Design the leg for a small inspection scanner that stands on wet steel plate. There are four on each unit, so eight a year.

The leg hangs under a flat bracket, 11 mm wide and 5 mm thick, whose underside must stand 101 mm above the plate. We will cut a recess 1 mm deep in the bracket to suit your part's diameter. An M3 x 10 screw comes down from above through the remaining 4 mm.

Crews lean on the scanner's pole. When it rocks, one leg carries 50 N along its length and 15 N sideways at its lower end.

The side load decides the diameter: 15 N x 101 mm is about 1,515 N mm at the bracket. A 6 mm rod with an M3 thread in its end has a section modulus of 19.9 mm³, so it sees 76 MPa, plus 2 MPa from the 50 N. A 5 mm rod would see about 140 MPa and leave only 1 mm of wall round the thread.

The length is 102 mm, which is the 101 mm of height plus the 1 mm that sits in the recess. The screw reaches 6 mm into the leg, and the thread is 8 mm deep so that it never bottoms.

Stainless 303 stands the water and cuts cleanly. Bright bar needs only facing, a 0.3 mm chamfer at each end and the tapped hole.

CAD program (OpenSCAD, mm):

```openscad
// Leg.

$fn = 96;

PITCH = 0.5; // M3
RUN_OUT = 3; // pitches drilled past a blind thread
LEAD_IN = 0.3;
LEG_D = 6;
LEG_L = 102;
LEG_THREAD = 8;
eps = 0.01;

// A hole down from z = 0.
module bore(d, depth) {
    translate([0, 0, -depth])
        cylinder(d = d, h = depth + eps);
}

module tapped(size, pitch, depth) {
    bore(size, depth);
    bore(size - pitch, depth + RUN_OUT * pitch);
}

module rod(d, length, lead_in = LEAD_IN) {
    r = d / 2;
    c = lead_in;
    rotate_extrude()
        polygon([[0, 0], [r - c, 0], [r, c], [r, length - c], [r - c, length], [0, length]]);
}

difference() {
    rod(LEG_D, LEG_L);
    translate([0, 0, LEG_L])
        tapped(3, PITCH, LEG_THREAD);
}
```
